This part encloses the rear and sides of a rotary evaporator's motor lift and ties its cap to its foot. Heights run from the foot's upper face, the rest from the lift's axis, seen from the front.

- Cap and foot: faces 299 mm apart, with 76.8 mm square plugs. Each plug has an M3 thread in both sides, 14 mm behind the axis, at heights 5 and 292 mm.
- Front cover: 80 mm wide, ending 26 mm in front of the axis.
- Lift arm: 6 mm thick, leaves on the right, centred 22 mm in front of the axis, over the full stroke. No gap may admit a finger.
- Carriage: sweeps 36.5 mm sideways and 37 mm rearward.
- Two limit switches on the rear wall: M2 screws 9.5 mm apart, centred 2.5 mm right, at 54.5 and 258.5 mm.
- Fume cupboard air.
- If the lower switch fails, the lift pushes the cap up with 625 N.
- 1,500 a year.

The part has to wrap the lift and let an arm out along its whole stroke. I fold a U from 1.5 mm DC01 sheet, laser-cut and powder coated, which needs no special tool at 1,500 a year.

It is 80 mm wide outside and 77 mm inside, so the plugs have 0.1 mm a side before coating. Powder takes 0.06 to 0.08 mm of that, but the open legs can spring over the plugs. The carriage clears the side walls by 2 mm and the rear by 1.5 mm.

The right wall stops 18 mm in front of the axis. With the cover's edge at 26 mm this leaves an 8 mm slot: 1 mm on each side of the arm, and too narrow for a finger. As the slot is only the gap between two sheets, the column slides on from behind. At the full 299 mm between cap and foot it would jam, as powder on both end edges adds 0.12 to 0.16 mm. So I make it 298.5 mm high, 0.25 mm less at each end, which leaves over 0.3 mm of play in all after coating. The holes keep to the heights of the plugs' threads.

Four 3.4 mm holes take the M3 screws. If the upper two carry all 625 N, the sheet sees 625 / 2 / (3 × 1.5) = 69 MPa, about half of DC01's yield.

The part in OpenSCAD (millimetres):

```openscad
// Column. z = 0 lies 171 mm below the foot's upper face; x runs to the right, y to the rear.

$fn = 96;

CLEAR = [[2, 2.4], [3, 3.4], [4, 4.5], [5, 5.5], [8, 9]];
SHEET = 1.5;
BEND_R = 2;
OUT_R = BEND_R + SHEET;
TOP = 166;
COLUMN = 80;
COLUMN_TOP = 470;
BASE_T = 5;
COVER_FLANGE = 14;
SLOT_W = 8;
SLOT_FROM = COVER_FLANGE - COLUMN / 2;
SLOT_END = SLOT_FROM + SLOT_W;
LOW_SCREW_Z = TOP + BASE_T + 5;
HIGH_SCREW_Z = COLUMN_TOP - 7;
LIFT_DOWN = -17;
LIFT_UP = 128;
CARRIAGE_Z = 256;
STRIKER_H = 32;
LIMIT_X = 2.5;
LIMIT_HOLES = [-4.75, 4.75];
LIMIT_FREE = 16.5;
LIMIT_PRESS = 3;
LIMIT_Z = [
    CARRIAGE_Z + LIFT_DOWN - LIMIT_FREE + LIMIT_PRESS,
    CARRIAGE_Z + STRIKER_H + LIFT_UP + LIMIT_FREE - LIMIT_PRESS
];
HALF = COLUMN / 2;
LEFT_END = SLOT_FROM + 0.3;
END_PLAY = 0.25;  // at the foot and at the cap, before powder
eps = 0.01;

// Rectangle from y = low up to y = half, with its two upper corners rounded.
module rounded(half, r, low) {
    hull() {
        for (s = [-1, 1])
            translate([s * (half - r), half - r])
                circle(r);
        translate([-half, low])
            square([2 * half, 1]);
    }
}

// Bent sheet with a shorter leg on the +x side.
module section() {
    difference() {
        rounded(HALF, OUT_R, LEFT_END);
        rounded(HALF - SHEET, BEND_R, LEFT_END - 1);
        translate([0, LEFT_END - 1])
            square([HALF + 1, SLOT_END - LEFT_END + 1]);
    }
}

// Hole through the sheet, down from its outer face at z = 0.
module hole(d) {
    translate([0, 0, -SHEET - eps])
        cylinder(d = d, h = SHEET + 2 * eps);
}

difference() {
    translate([0, 0, TOP + BASE_T + END_PLAY])
        linear_extrude(COLUMN_TOP - TOP - BASE_T - 2 * END_PLAY)
            section();

    // Rear screws
    for (s = [-1, 1], z = [LOW_SCREW_Z, HIGH_SCREW_Z])
        translate([s * HALF, 14, z])
            rotate([0, s * 90, 0])
                hole(lookup(3, CLEAR));

    // Limit screws
    for (z = LIMIT_Z, x = LIMIT_HOLES)
        translate([LIMIT_X + x, HALF, z])
            rotate([-90, 0, 0])
                hole(lookup(2, CLEAR));
}
```
